- Top cover of a 35 g indoor toy quadcopter; it also traps the motors. 200,000 a year.
- Datum: middle of the parting plane, nose at -y, mm.
- Lower body: X-shaped rim, y -24.8 to 21.2 at x 0, waist about 39 wide, arm ends 13.6 round. Waist lip 1.1 inside the rim, 0.7 high. Half-round pip, 2 wide, 0.65 high, at (-38, -40).
- Tapping screws from below: 1.4 mm at (±13.35, ±10.5), through posts that end at z -0.5, tips at z 3.5; 1.2 mm, 7.8 outboard of each motor, through pockets 2.6 across and 0.9 deep.
- Motors: 7 mm cans at (±32.5, ±32.5), tops at z 6.9, 1 mm shafts.
- Removable guards round each motor: bore 9.4, z 3.6 to 7.1; two hooks at radius 4.55, tops near z 5.6; inboard notch 1.6 wide. Pull-off up to 50 N.
- Lamps at (±12.85, ±19.1).
- Tail openings: battery sleeve 20 wide, to z 0.4; switch knob at x -4.2, 1.5 travel, to z 2.3; socket at x 4.4, 6.2 wide, to z 4.6.

The cover has to close the body, hold the motors down and carry the guards, so I make it one ABS injection moulding with a 0.9 mm wall.

Over each motor stands a tower, 9.2 mm across, which leaves a guard 0.1 mm a side. Its bore clears the can by at least 0.25 mm, so it doesn't fight the motor's own seat. A lip at z 7.2 traps the can with 0.3 mm of play, and a 4 mm hole lets the shaft out.

Two barbs reach radius 4.85, which is 0.3 mm over the guard's hooks. Their undersides slope at 45 degrees, so a firm pull frees the guard. Windows below them let the mould's core form those slopes without a slide. A 1.4 mm key fits the notch.

Bosses with 1.1 mm pilots take the larger screws. Under each ear a 2.4 mm spigot enters its pocket and locates the tower. Four vents pierce each arm, the first 1.4 mm beyond its lamp, so the light leaves at a slant. One ear is notched for the pip, so the cover fits one way only.

CAD program (CadQuery, mm):

```python
"""Shell. The parting plane, z 0 in the brief, is at z 22.9 (SEAM) here."""

import math
import cadquery as cq

MOTOR_PITCH = 65
HALF = MOTOR_PITCH / 2
REACH = HALF * math.sqrt(2)
CORNERS = [(-1, -1), (1, -1), (1, 1), (-1, 1)]  # front left, front right, rear right, rear left
SEAM = 22.9
WALL = 0.9
DRAFT = 1
OVERRUN = 1.2  # a room runs this far past the seam, so that it opens the half
RIM = [[(20.2, 7), (24.4, 16.6), (31.4, 25.8), (35.2, 29.8)], [(29.8, 35.2), (25.8, 31.4), (19, 25.7), (13.5, 22.7), (6, 21.4)]]
RIDGE = [[(16.2, 8.2), (21.6, 19), (29.5, 27.7), (33.3, 31.7)], [(31.7, 33.3), (27.7, 29.5), (21.3, 23.6), (15.4, 19.6), (6.6, 18.3)]]
TAIL = RIM[-1][-1][1]
NOSE_RIM = [(4.2, -24.8), (12, -19), (13.6, -12)]
NOSE_RIDGE = [(6.9, -20.9), (12.2, -17.6), (12.8, -12)]
NOSE_TOP = 28.1
SHELL_BAND, SHELL_RIDGE, SHELL_BLEND = 24.3, 29.4, 2.2
DECK = [(9, 29.2), (20, 28.5), (31, 27), (39, 26), (50, 25.8)]  # radius, height
CANOPY_TOP, CANOPY_R_ACROSS, CANOPY_R_ALONG = 34.7, 19.5, 36.5
BROW = [(27, 15.2, 18.4), (35, 11.6, 14.8)]  # height, half width, half length of the oval that trims the canopy
VENTS = [(12.85, 20.5, 1.4, 1.2, 20), (15.2, 21.25, 1.6, 0.95, 35), (17.45, 22.7, 1.8, 0.9, 45), (19.7, 24.35, 1.8, 0.9, 48)]  # x, y, length, width, angle
BOSS = [(6.8, SEAM), (6.6, SHELL_BAND), (5.5, 26.5)]  # radius, height
TOWER_D, TOWER_TOP, TOWER_MOUTH, TOWER_EDGE = 9.2, 31, 4, 0.6  # its bore clears the can by 0.25 a side
KEY_WIDTH, KEY_HEIGHT, KEY_REACH = 1.4, 1.5, 5.5
CLIP_R, CLIP_Z, CLIP_ARC = 4.85, 28.6, 24  # two barbs on each tower, for the hooks in the guard's collar
EAR = [(4.2, 3.7), (9.7, 1.3)]  # distance from the motor's axis, half width
EAR_AT = 7.8
EAR_R = 1.8
EAR_TOP = 24.8
EAR_SCOOP = 2.1
EAR_EDGE = 1.1
SPIGOT_D, SPIGOT_LENGTH = 2.4, 0.9  # under each ear of the shell; it locates the tower and takes the ear screw
PIP_R, PIP_HEIGHT, PIP_FROM, PIP_DEPTH = 1, 0.65, 1.35, 1
PLAY = 0.2  # between mouldings that each hold 0.1
BELLY_REAR = 16.5
POST_X = 13.35
POST_Y = 10.5
POST_TOP = 22.4
BODY_SCREW = 5
PILOT_D, CLEAR_D, SCREW_BOSS_D = 1.1, 1.7, 3
EAR_PILOT_D = 0.95
COLLAR_BOTTOM = BOSS[-1][1]
COLLAR_TOP = 30
COLLAR_BORE = TOWER_D + PLAY
MOTOR_D = 7
SLEEVE_HALF = 10
BOARD_Z = 23.3
BOARD_THICK = 0.8
BOARD_TOP = BOARD_Z + BOARD_THICK
SWITCH_X = -4.2
SWITCH_SIZE = (6.7, 2.6, 1.4)
SWITCH_TRAVEL = 1.5
KNOB_SIZE = (1.3, 2.5, 0.8)
POWER_SIZE = (8, 6.2, 3.4)
POWER_X = 4.4
SLOPE = math.tan(math.radians(DRAFT))
HEADINGS = [math.degrees(math.atan2(sy, sx)) for sx, sy in CORNERS]
ARMS = [cq.Location((0, 0, 0), (0, 0, 1), heading) for heading in HEADINGS]  # x runs out along the arm
PODS = [arm * cq.Location((REACH, 0, 0)) for arm in ARMS]
POSTS = [cq.Location((sx * POST_X, sy * POST_Y, POST_TOP)) for sx, sy in CORNERS]
EARS = [place * cq.Location((EAR_AT, 0, 0)) for place in PODS]


def placed(part, places):
    """Copies of a part, one at each place."""
    copies = [solid.moved(place) for solid in part.solids().vals() for place in places]
    return cq.Workplane(obj=cq.Compound.makeCompound(copies))


def both_sides(half):
    """An outline from its right half."""
    return half + [(-x, y) for x, y in half[::-1]]


def outline(runs, inset, z):
    """A wire at height z through runs of points, anticlockwise: a curve along each run and a line to the next, all drawn in by inset."""
    ring = [cq.Vector(x, y, z) for run in runs for x, y in run]
    moved = []
    for before, point, after in zip(ring[-1:] + ring, ring, ring[1:] + ring[:1]):
        a, b = (cq.Vector(0, 0, 1).cross(way).normalized() for way in (point - before, after - point))
        moved.append(point + (a + b) * (inset / (1 + a.dot(b))))
    edges, k = [], 0
    for run in runs:
        if len(run) > 1:
            spans = [sum(map(math.dist, run[:n], run[1:n + 1])) for n in range(len(run))]
            edges.append(cq.Edge.makeSpline(moved[k:k + len(run)], parameters=spans))
        k += len(run)
        edges.append(cq.Edge.makeLine(moved[k - 1], moved[k % len(moved)]))
    return cq.Wire.assembleEdges(edges)


def plan(quarter, inset, z):
    """The X-shaped plan from its quarter."""
    side, end = quarter
    runs = [[(x, -y) for x, y in side[::-1]] + side, both_sides(end)]
    return outline(runs + [[(-x, -y) for x, y in run] for run in runs], inset, z)


def nose(wall):
    """The faceted nose above the seam."""
    rows = [(NOSE_RIM, wall, SEAM - OVERRUN * bool(wall)), (NOSE_RIM, wall + 0.05, SHELL_BAND - 0.4 * wall), (NOSE_RIDGE, 0.45 * wall, NOSE_TOP - wall)]
    wires = [outline([[point] for point in both_sides(half)], inset, z) for half, inset, z in rows]
    return cq.Workplane(obj=cq.Solid.makeLoft(wires, True))


def turned(profile):
    """A solid of revolution about z from (radius, height) points."""
    return cq.Workplane("XZ").polyline(profile).close().revolve(360, (0, 0, 0), (0, 1, 0))


def crown(wall):
    """All that lies under the deck, or under its inner face."""
    return (
        cq.Workplane(cq.Plane((0, 0, 0), (1, 1, 0), (1, -1, 0)))
        .spline([(r, z - wall) for r, z in DECK], tangents=[(1, 0), (1, 0)])
        .lineTo(DECK[-1][0], SEAM - 3)
        .lineTo(0, SEAM - 3)
        .lineTo(0, DECK[0][1] - wall)
        .close()
        .revolve(360, (0, 0, 0), (0, 1, 0))
    )


def is_flank(edge):
    """Whether an edge of the deck runs along the arms, not across their ends."""
    centre = edge.Center()
    return abs(abs(centre.x) - abs(centre.y)) > 1 and 14 < math.hypot(centre.x, centre.y) < REACH - 2


def cross(wall):
    """The four arms and the middle above the seam; with a wall, the room inside."""
    sink = 0.45 * wall
    arms = cq.Solid.makeLoft(
        [
            plan(RIM, wall, SEAM - OVERRUN * bool(wall)),
            plan(RIM, wall + 0.05, SHELL_BAND - sink),
            plan(RIDGE, wall, SHELL_RIDGE - sink),
        ],
        True,
    )
    return (
        cq.Workplane(obj=arms)
        .intersect(crown(wall))
        .faces("%REVOLUTION")
        .edges()
        .filter(is_flank)
        .fillet(SHELL_BLEND - wall)
    )


def canopy(wall):
    """The dome, curved both ways and trimmed by a sloping oval brow."""
    section = (
        cq.Sketch()
        .arc((0, CANOPY_R_ALONG - CANOPY_R_ACROSS), CANOPY_R_ACROSS - wall, 10, 160)
        .close()
        .assemble()
    )
    dome = (
        cq.Workplane("XY", origin=(0, 0, CANOPY_TOP - CANOPY_R_ALONG))
        .placeSketch(section)
        .revolve(180, (0, 0, 0), (1, 0, 0))
    )
    (z0, across0, along0), (z1, across1, along1) = BROW
    brow = (
        cq.Workplane("XY", origin=(0, 0, z0 - wall / 3))
        .ellipse(across0 - wall, along0 - wall)
        .workplane(offset=z1 - z0)
        .ellipse(across1 - wall, along1 - wall)
        .loft(ruled=True)
    )
    return dome.intersect(brow)


def ear():
    """The tab beyond a motor, in the pod's frame."""
    (root, wide), (tip, narrow) = EAR
    return (
        cq.Workplane("XY", origin=(0, 0, SEAM))
        .polyline([(root, -wide), (tip, -narrow), (tip, narrow), (root, wide)])
        .close()
        .extrude(EAR_TOP - SEAM)
        .edges("|Z and >X")
        .fillet(EAR_R)
        .faces(">Z")
        .edges("not <X")
        .fillet(EAR_EDGE)
    )


def pip(play):
    """The half-round on the front left ear that lets the shell go on one way only."""
    centre = -HALF - EAR_AT / math.sqrt(2)
    return (
        cq.Workplane("XZ", origin=(centre, centre + play - PIP_FROM, SEAM))
        .ellipse(PIP_R + play, PIP_HEIGHT + play)
        .extrude(PIP_DEPTH + 2 * play)
    )


def shell_skin(wall):
    """The shell as one solid; with a wall, the room inside it."""
    (r0, _), (r1, z1), (r2, z2) = BOSS
    tower, low = TOWER_D / 2, SEAM - OVERRUN * bool(wall)
    bore, taper = tower - wall + 0.12 * wall / WALL, (TOWER_TOP - z2) * SLOPE * 0.75
    pod = turned([(0, low), (r0 - wall, low), (r1 - wall, z1 - wall / 3), (r2 - 0.65 * wall, z2 - wall), (bore, z2 - wall),
                  (bore - taper, TOWER_TOP - wall), (0, TOWER_TOP - wall)])
    scoop = cq.Workplane("XY", origin=(0, 0, EAR_TOP - 3 * bool(wall))).circle(EAR_SCOOP + wall).extrude(5)
    return (
        cross(wall)
        .union(nose(wall).add(canopy(wall)))
        .union(placed(pod, PODS))
        .cut(placed(scoop, EARS))
    )


def tail_notches():
    """The openings in the shell's tail for the sleeve's roof, the switch knob and the power socket."""
    notches = cq.Workplane("XY")
    for x, width, top in ((0, 2 * SLEEVE_HALF, BOARD_Z), (SWITCH_X, KNOB_SIZE[0] + SWITCH_TRAVEL + 0.8, BOARD_TOP + SWITCH_SIZE[2] - 0.1),
                          (POWER_X, POWER_SIZE[1], BOARD_TOP + POWER_SIZE[2])):
        notches = notches.union(
            cq.Workplane("XY", origin=(x, BELLY_REAR, SEAM))
            .box(width + 2 * PLAY, TAIL + 2 - BELLY_REAR, 2 * (top + PLAY - SEAM), centered=(True, False, True))
            .edges("|Y")
            .fillet(0.4)
        )
    return notches


def clips(window):
    """A tower's two barbs; or the windows under them, through which the mould forms the 45 degree ramps that let the guard be pulled off."""
    root, bore, reach = TOWER_D / 2 - 0.1, COLLAR_BORE / 2, CLIP_R + 0.2
    if window:
        arc, profile = CLIP_ARC + 2, [(root - 0.06, SHELL_BAND), (reach + 0.06, SHELL_BAND), (reach, CLIP_Z + reach - bore), (root, CLIP_Z + root - bore)]
    else:
        arc, profile = CLIP_ARC, [(root - 0.05, CLIP_Z - 0.3), (CLIP_R, CLIP_Z - 0.3), (CLIP_R, CLIP_Z + 0.45), (root - 0.05, COLLAR_TOP + 0.3)]
    clip = cq.Workplane("XZ").polyline(profile).close().revolve(arc, (0, 0, 0), (0, 1, 0))
    return placed(clip, [cq.Location((0, 0, 0), (0, 0, 1), middle - arc / 2) for middle in (90, 270)])


# key for the guard
key = cq.Workplane("XY", origin=(-KEY_REACH, 0, COLLAR_BOTTOM - 0.3)).box(2, KEY_WIDTH, KEY_HEIGHT + 0.3, centered=(False, True, False))

shell = (
    shell_skin(0)
    .union(placed(ear().add(key).add(clips(False)), PODS))
    .cut(placed(clips(True), PODS))
    .cut(shell_skin(WALL))
)

# Screw bosses hang from the deck, and spigots from the ears
boss = cq.Workplane(obj=cq.Solid.makeCone(SCREW_BOSS_D / 2, SCREW_BOSS_D / 2 + 7 * SLOPE, 7))
bosses = placed(boss, POSTS).intersect(crown(WALL / 2))
pilot_hole = cq.Workplane(obj=cq.Solid.makeCone(PILOT_D / 2 + 0.02, PILOT_D / 2 - 0.02, BODY_SCREW + 0.4))
lead_in = cq.Workplane(obj=cq.Solid.makeCone(CLEAR_D / 2, PILOT_D / 2 - 0.1, 0.4))

end, pilot = SEAM - SPIGOT_LENGTH, EAR_PILOT_D / 2
spigot = turned([(0, end), (SPIGOT_D / 2 - 0.25, end), (SPIGOT_D / 2, end + 0.3), (SPIGOT_D / 2, SEAM), (0, SEAM)])
ear_hole = turned([(0, end), (pilot + 0.15, end), (pilot, end + 0.2), (pilot, EAR_TOP), (0, EAR_TOP)])
shell = shell.union(bosses.add(placed(spigot, EARS)))

# Tower mouths with a lead-in for the motor, vents, notches
mouth = turned([(0, COLLAR_BOTTOM - WALL - 0.1), (MOTOR_D / 2 + 0.7, COLLAR_BOTTOM - WALL - 0.1), (MOTOR_D / 2 + 0.15, COLLAR_BOTTOM - WALL + 0.45),
                (TOWER_MOUTH / 2, COLLAR_BOTTOM), (TOWER_MOUTH / 2, TOWER_TOP), (0, TOWER_TOP)])
bevel = turned([(TOWER_D / 2 - TOWER_EDGE - 0.1, TOWER_TOP + 0.1), (TOWER_D / 2, TOWER_TOP + 0.1), (TOWER_D / 2, TOWER_TOP - TOWER_EDGE)])

vents = cq.Workplane("XY", origin=(0, 0, SHELL_BAND))
for x, y, length, width, angle in VENTS:
    for sx, sy in CORNERS:
        vents = vents.moveTo(sx * x, sy * y).ellipse(length / 2, width / 2, rotation_angle=sx * sy * angle)

shell = (
    shell.cut(placed(pilot_hole.union(lead_in), POSTS))
    .cut(placed(ear_hole, EARS))
    .cut(placed(mouth, PODS))
    .cut(placed(bevel, PODS))
    .cut(vents.extrude(5))
    .cut(tail_notches())
    .cut(pip(PLAY))
)

result = shell
```
